Six 50 mm square arms radiate from a glass lifter's hub, and a disc already joins their front faces. Tie their rear faces together as well.

Depths are from the pads' sealing plane. The arms' rear faces lie at depth 66, and their inner ends are 90 mm from the hub's axis. A spindle with a 100 mm flange is put in through the middle from the rear, and its screws and hose tee must stay within reach there.

Two vacuum manifolds, 25 mm thick, bolt onto the rear of this part. Each uses two M5 screws, at 32 mm either side of the vertical centreline and 123 mm above or below the axis. Their 5 mm screw heads must stay 15 mm clear of the glass, which comes up to depth 22 when the pads are pressed right in.

A horizontal arm pushes inward on this part with 14 kN when half the pads carry a 600 kg pane. 200 a year, used outdoors.

A flat ring does the job: it closes the arms into a box with the front disc and leaves the middle open. It is laser cut from 6 mm S355, welded to the arms and zinc plated.

The 170 mm bore lets the 100 mm flange through, with room for a key around it. It is also just inside the arms' ends, so each arm is covered from its very root. The outside is 280 mm, which gives about 50 mm of weld along each arm.

The 14 kN push divides over the ring's upper and lower halves. Through an M5 hole 300 mm² is left in each, so the plain compression is about 23 MPa. Bending weighs more. Taken as a free ring of 112.5 mm mean radius, squeezed between two opposite points, it bends under the arm with 0.318 × 14 kN × 112.5 mm, about 500 N·m. On the 6 × 55 mm section, with its curve counted, that is about 200 MPa at the bore's edge, against a yield of 355 MPa. The welded arms stiffen the ring and lower this.

Six millimetres also holds seven turns of M5 thread, and the manifolds need no nuts. On plain manifolds the screw heads would end at depth 30, only 8 mm from the glass when the pads are pressed right in, which is 7 mm too little. So the manifolds' designer is asked for counterbores 10 mm wide and 8 mm deep for the heads, with screws M5 x 25. The heads then end at depth 38, 16 mm from the glass. Past the 17 mm of manifold left under their heads, the screws fill the ring's whole thread and stand 2 mm out of its front, between the arms, so the ring's holes go right through. The four threads are tapped after welding.

The part in CadQuery (millimetres):

```python
"""Back ring. z = 0 is its rear face, at depth 60; Z runs toward the arms and Y is up."""

import cadquery as cq

RING_D = 280
RING_BORE = 170
RING_T = 6
MANIFOLD_AT = 112
MANIFOLD_SCREWS = [(-32, 11), (32, 11)]


result = (
    cq.Workplane("XY")
    .circle(RING_D / 2)
    .circle(RING_BORE / 2)
    .pushPoints([(x, side * (MANIFOLD_AT + y)) for x, y in MANIFOLD_SCREWS for side in (1, -1)])
    .circle(5 / 2)
    .extrude(RING_T)
)
```
